In a vacuum screwdriving nozzle, the bit enters the suction chamber from above, and something has to guide it there and keep the air out. The bit is a hardened steel shank of 3.97 mm that turns at 1,000 rpm and slides up to 40 mm for each screw. The stainless nozzle body offers a seat at its top end, 7.97 mm in diameter and 4 mm deep, with a 4.4 mm hole going on below. The chamber works at 0.7 bar of vacuum, fed by a small ejector that tolerates a slight leak, and oil must not get onto the screws. Plan on 300 a year.

Guiding and sealing both come down to one narrow gap. A rubber lip would seal better, but it would wear under a shank that turns and slides for every screw. A plain bore 4.08 mm wide leaves 0.11 mm over the bit, and a little less once the bush is pressed in. The open ring is about π x 4 x 0.055 = 0.7 mm², a leak the ejector can carry.

Phosphor bronze runs well on hardened steel with little oil, and at 0.2 m/s it stays cool. It has to be solid bar: a sintered bush would let air through its pores, and its oil would be drawn onto the screws.

Outside and bore are turned in one chucking, so the bit stands on the nozzle's axis. The outside is 7.99 mm, 0.02 mm over the seat, which holds and seals it without glue. Its length of 4 mm fills the seat flush. All four edges have 0.25 mm chamfers as lead-ins for the seat and the bit, so it can go in either way up.

The part in CadQuery (millimetres):

```python
"""Bit bush. Solid bronze, so that the vacuum draws neither air nor oil through it; it goes in either way up."""

import cadquery as cq

BIT_BUSH = (4.08, 7.99, 4)
BUSH_CHAMFER = 0.25

bore, outside, length = BIT_BUSH
bush = (
    cq.Workplane("XY")
    .circle(outside / 2)
    .circle(bore / 2)
    .extrude(length)
    .edges("%CIRCLE")
    .chamfer(BUSH_CHAMFER)  # lead-ins for the seat and the bit
)

result = bush
```
